- An upright in the side of a control cabinet. Two of them keep a tall electrical mounting plate from swaying.
- It stands on a sill 20 mm wide (datum: the sill's top) and ends under a top rail 793 mm higher. Both are steel, and part of a welded frame. The post stands 4 mm off their middle, toward the plate, since a side panel lies in the frame 2 mm behind it.
- The plate is held by M5 screws at 388 and 546 mm above the sill, on the post's middle line, from the plate's side only. Nobody can reach behind the post.
- Plate and devices weigh about 16 kg and stand on the deck. In transport each post takes up to 150 N sideways.
- Dry, inside the cabinet.
- 200 a year.

Square tube 20 x 20 x 2 in S235 matches the 20 mm sill and rail, so it is simply sawn square to 793 mm and welded in between them. Being 4 mm off their middle, its wall toward the plate hangs clear of both, and a bead at its back could touch the side panel, so it is welded along its two flanks.

With 150 N at mid-height the bending moment is 150 × 0.793 / 4 = 30 N m. Through a screw hole that makes about 55 MPa, well within the steel.

The screws are the real question. A 2 mm wall would give an M5 thread only two and a half turns, and a nut can't be held inside a closed tube. So the face toward the plate has two 7 mm holes for blind rivet nuts, which are set from that side. The other three faces stay whole.

CAD program (CadQuery, mm):

```python
"""Plate post. z = 0 is the floor, 147 mm below the sill's top; the plate lies toward -y."""

import cadquery as cq

FOOT_H = 4
BEAM = (150, 120, 6)
DECK_T = 3
BEAM_TOP = FOOT_H + BEAM[1]
DECK_Z = BEAM_TOP + DECK_T
CAB_TOP = 960
RAIL = 20
RAIL_WALL = 2
RIVET_NUT_D = 7  # as set; also the diameter of its hole
POST_ROWS = (535, 693)  # the screws' heights above the floor


def box_tube(width, height, wall, z, length, r):
    plane = cq.Workplane("XY", origin=(0, 0, z))
    outer = plane.rect(width, height).extrude(length).edges("|Z").fillet(r)
    inner = plane.rect(width - 2 * wall, height - 2 * wall).extrude(length).edges("|Z").fillet(r - wall)
    return outer.cut(inner)


POST_Z = (DECK_Z + RAIL, CAB_TOP - RAIL)

post = box_tube(RAIL, RAIL, RAIL_WALL, POST_Z[0], POST_Z[1] - POST_Z[0], RAIL_WALL + 0.5)

plate_post_holes = (
    cq.Workplane("XZ", origin=(0, -RAIL / 2, 0))
    .pushPoints([(0, z) for z in POST_ROWS])
    .circle(RIVET_NUT_D / 2)
    .extrude(-RAIL_WALL)
)

result = post.cut(plate_post_holes)
```
